Needed: the rear member of a welded bracket that holds a router motor on a lifting carriage, 20 a year.

Heights count from the bracket's lower end, depths from the carriage's face.
- Carriage: four M8 screws, 36 mm to each side of the middle, at heights 150 and 294 mm.
- Side members: two upright plates, 108 mm apart inside, welded on. Their rear edges are flush with the carriage's face.
- Cutter: 90 mm in front of the carriage's face and 103 mm below the lower end; it takes 100 N sideways.
- One M4 earthing lug is fixed to the front, near the top.
- Fitters reach around the edges.

The side load acts 103 + 222 = 325 mm below the middle of the screws, so they must hold 32.5 N m. Each screw is 80 mm from the middle of the pattern and takes about 100 N from this, plus 25 N of direct load. M8 screws clamp far harder than that, and friction carries it. The cutter also stands 90 mm in front of the carriage's face, so the load twists the bracket about an upright axis by 9 N m. This pulls on the two screws of one side with about 63 N each, which is small against their clamping force too.

A flat S235 plate is enough. It is laser-cut and welds to the side members. Its width is their 108 mm spacing. It runs from the bracket's lower end to 307 mm, which leaves 13 mm above the upper screws. At 6 mm thick, it gives the earthing screw an M4 thread without a nut.

The screw holes are 9 mm, so the bracket can be lined up before it is tightened. There is also an upright slot of 22 x 8 mm at 245 mm. Nothing passes through it or is fixed in it, so it can be left out. The outer edges are broken by 0.4 mm for the fitters' hands.

The part in CadQuery (millimetres):

```python
"""Back plate, lying on its rear face: x runs across from the middle, y up from the bracket's lower end, z forward from the carriage's face."""

import cadquery as cq

PLATE_EDGE = 0.4
CLEARANCE = {3: 3.4, 4: 4.5, 5: 5.5, 6: 6.6, 8: 9}

CARRIAGE_Z = 1307
BRACKET_BOLTS = (144, 72)
BRACKET_Z = 1085
BRACKET_H = 307
BACK_T = 6
RING_D = 108
BACK_SLOT, HEAD_EARTH = (22, 8, 245), (14, 292)

result = (
    cq.Workplane("XY")
    .box(RING_D, BRACKET_H, BACK_T, centered=(True, False, False))
    .faces("|Z")
    .edges()
    .chamfer(PLATE_EDGE)
    .faces(">Z")
    .workplane(origin=(0, CARRIAGE_Z - BRACKET_Z, BACK_T))
    .rarray(BRACKET_BOLTS[1], BRACKET_BOLTS[0], 2, 2)
    .hole(CLEARANCE[8])
    .faces(">Z")
    .workplane(origin=(0, BACK_SLOT[2], BACK_T))
    .slot2D(*BACK_SLOT[:2], angle=90)
    .cutThruAll()
    .faces(">Z")
    .workplane(origin=(*HEAD_EARTH, BACK_T))
    .hole(4)
)
```
